Background: the plain wheel at the end of a rubber track, opposite the sprocket. It turns on a fixed axle in a fork and keeps the track tight.

From the wheel's middle plane:
- Runs between two rows of guide horns, 28 mm apart and 25 mm deep. The track shouldn't bend noticeably tighter than on its sprocket, whose root circle is 180 mm.
- Two 6204 bearings (20 x 47 x 14), inner faces 9.75 mm each side of the middle. The outer rings turn with the wheel.
- A 30 x 47 x 7 seal outside each bearing; grease fills the space between.
- Fork cheeks 96 mm apart, each with a 5 mm thick saddle welded inside it round the axle's end.
- Up to 6.2 kN across the axle.
- Mud, stones, wet. 400 a year.

I make it in sand-cast iron: it wears well against gritty rubber, and a pattern is affordable at 400 a year. The running face is 180 mm across to match the sprocket and 24 mm wide, which leaves 2 mm to the horns on each side.

The hub is wider than the rim, 67.5 mm, because it holds both bearings and seals; it still clears the cheeks by 14 mm a side, and their saddles by 9. Each seat is bored 24 mm deep from its face to a shoulder, 14 for the bearing and 10 for the seal. Bored at 46.985 mm, it grips the turning outer rings. Each bearing carries 3.1 kN, about half a 6204's static rating.

A 12 mm web joins hub and rim, with five 30 mm holes that save iron and let mud out. The hub's outside, the rim's inside and the holes lean 2 degrees so that the pattern draws, a core forms the bore, and the running face, which is straight, is turned.

CAD program (OpenSCAD, mm):

```openscad
// Idler.

$fn = 180;
eps = 0.01;

IDLER_D = 180;
IDLER_W = 24;
IDLER_RIM = 78;
IDLER_WEB = 12;
IDLER_HOLES = 5;
IDLER_HOLE = 30;
IDLER_HOLE_R = 55;
IDLER_CHAMFER = 2;
HUB_D = 64;
HUB_BORE = 41;
HUB_LIP = 10;
HUB_LEAD = [0.5, 1.5];  // the lip holds the seal; its lead-in, across and along
DRAFT = 2;
CAST_FILLET = 3;
BEARING_OD = 47;
BEARING_W = 14;
SEAT_D = BEARING_OD - 0.015;
END_FLOAT = 0.25;
SPACER_L = 23;
SHIM_T = 1;  // slid in once the wheel is seated, one on each side, thicker or thinner as the welded gap needs
AXLE_END = BEARING_W + END_FLOAT + SPACER_L + SHIM_T;  // from the hub's shoulder to the fork's cheek
FORK_W = 96;
IDLER_SEAT = FORK_W / 2 - AXLE_END;

lean = tan(DRAFT);
face = IDLER_SEAT + BEARING_W + HUB_LIP;

// A half profile above the middle plane, closed by its mirror image below.
function both_halves(points) = concat(
    points,
    [for (i = [len(points) - 1 : -1 : 0]) [points[i][0], -points[i][1]]]
);

// The wheel's bore, from the hub's face inward: lead-in, seat of seal and 6204, shoulder.
module hub_bore(seat) {
    r = SEAT_D / 2;
    polygon(both_halves([
        [-eps, face + eps],
        [r + HUB_LEAD[0], face + eps],
        [r + HUB_LEAD[0], face],
        [r, face - HUB_LEAD[1]],
        [r, seat],
        [HUB_BORE / 2, seat]
    ]));
}

// Hub, web and rim of a wheel that is cast flat, with draft from its middle plane.
module web_section(hub, hub_face, web, rim, rim_face) {
    r = IDLER_D / 2;
    fillet_r = min(CAST_FILLET, rim_face - web - 0.5);
    offset(r = -fillet_r) offset(delta = fillet_r)
        polygon(both_halves([
            [0, hub_face],
            [hub, hub_face],
            [hub + (hub_face - web) * lean, web],
            [rim - (rim_face - web) * lean, web],
            [rim, rim_face],
            [r - IDLER_CHAMFER, rim_face],
            [r, rim_face - IDLER_CHAMFER]
        ]));
}

// Holes that widen both ways from the parting.
module cored_holes(radius, count, d) {
    wide = d / 2 + IDLER_W * lean;
    for (i = [0 : count - 1])
        rotate([0, 0, i * 360 / count])
            translate([radius, 0, 0])
                rotate_extrude()
                    polygon([
                        [0, -IDLER_W],
                        [wide, -IDLER_W],
                        [d / 2, 0],
                        [wide, IDLER_W],
                        [0, IDLER_W]
                    ]);
}

difference() {
    rotate_extrude()
        difference() {
            web_section(HUB_D / 2, face, IDLER_WEB / 2, IDLER_RIM, IDLER_W / 2);
            hub_bore(IDLER_SEAT);
        }
    cored_holes(IDLER_HOLE_R, IDLER_HOLES, IDLER_HOLE);
}
```
